- One of two leg pairs under a spraying drone. It carries the frame on the skids.
- Datum: middle of the hoop's top, on its axis; x across, z up.
- Frame: flat plate underside at z = 8.
- Two saddles at x = ±96, each 9 mm wide, with round seats for 16 mm; the hoop must be straight there.
- Skids: 16 mm tubes square to the hoop's plane, at x = ±209, z = -426.3, to be joined permanently. A 12 mm round rail, parallel to the skids, meets each leg at x = ±170.5, z = -223.8, and is joined likewise.
- Tank: 315 mm round, its centre 105 mm to one side of the hoop's plane, from z = -21 to -136.
- Worst landing: 213 N upward at one foot.
- Wet ground and farm chemicals; 240 a year.

The bending moment peaks where the leg leaves the saddle, so I want no weld there. One tube bent twice makes both legs and the top.

With a 108.5 mm lever the landing gives 213 x 108.5 = 23.1 N m. A 16 x 1.2 mm tube has a section modulus of 192 mm³, so it sees 120 MPa, half the yield of 6061-T6. The tube is bent in the softer T4 temper and aged to T6 afterwards, because hardened tube may crack in a bend this tight.

The centreline radius is 32 mm, twice the diameter. The top then stays straight to x = 101.5, just past the saddle's edge at 100.5. The legs splay 10.8 degrees to reach the skids and pass outside the tank. Their feet are notched to the skids' 16 mm, so the weld follows a close joint.

The part in FreeCAD (millimetres):

```python
"""Leg hoop. Two legs bent from one tube; the origin is the middle of the top."""

import math
import FreeCAD as App
import Part
from FreeCAD import Vector

ARM_Z = 472
PLATE_T = 1.2
PLATE_GAP = 38
DECK_Z = ARM_Z - PLATE_GAP / 2
BELLY_Z = DECK_Z - PLATE_T
LEG_D = 16
LEG_WALL = 1.2
HOOP_X = 128
HOOP_BEND = 32
COPE_LAND = 3
SKID_X = 209
FOOT_D = 35
SKID_Z, HOOP_Z = FOOT_D / 2, BELLY_Z - LEG_D / 2
SPLAY = math.degrees(math.atan2(SKID_X - HOOP_X, HOOP_Z - SKID_Z))
Y = Vector(0, 1, 0)


def flip(p):
    """The same point on the other leg."""
    return Vector(-p.x, p.y, p.z)


LEG_WAY = App.Rotation(Y, -SPLAY).multVec(Vector(0, 0, 1))  # up the right leg
HOOP_FOOT = Vector(SKID_X, 0, SKID_Z - HOOP_Z) + LEG_WAY * COPE_LAND

# the right bend, from the leg to the top
corner = Vector(HOOP_X, 0, 0)
setback = HOOP_BEND * math.tan(math.radians(90 - SPLAY) / 2)
bend_leg = corner - LEG_WAY * setback
bend_top = corner - Vector(setback, 0, 0)
centre = bend_top - Vector(0, 0, HOOP_BEND)
bend_mid = centre + (corner - centre).normalize() * HOOP_BEND

path = Part.Wire([
    Part.LineSegment(HOOP_FOOT, bend_leg).toShape(),
    Part.Arc(bend_leg, bend_mid, bend_top).toShape(),
    Part.LineSegment(bend_top, flip(bend_top)).toShape(),
    Part.Arc(flip(bend_top), flip(bend_mid), flip(bend_leg)).toShape(),
    Part.LineSegment(flip(bend_leg), flip(HOOP_FOOT)).toShape(),
])


def sweep(radius):
    """A solid round bar along the path."""
    profile = Part.Wire([Part.Circle(HOOP_FOOT, LEG_WAY, radius).toShape()])
    return path.makePipeShell([profile], True, False)


hoop = sweep(LEG_D / 2).cut(sweep(LEG_D / 2 - LEG_WALL))
for x in (-SKID_X, SKID_X):  # notched to the skids
    hoop = hoop.cut(Part.makeCylinder(LEG_D / 2, 2 * LEG_D, Vector(x, -LEG_D, SKID_Z - HOOP_Z), Y))

result = hoop
Part.show(result)
```
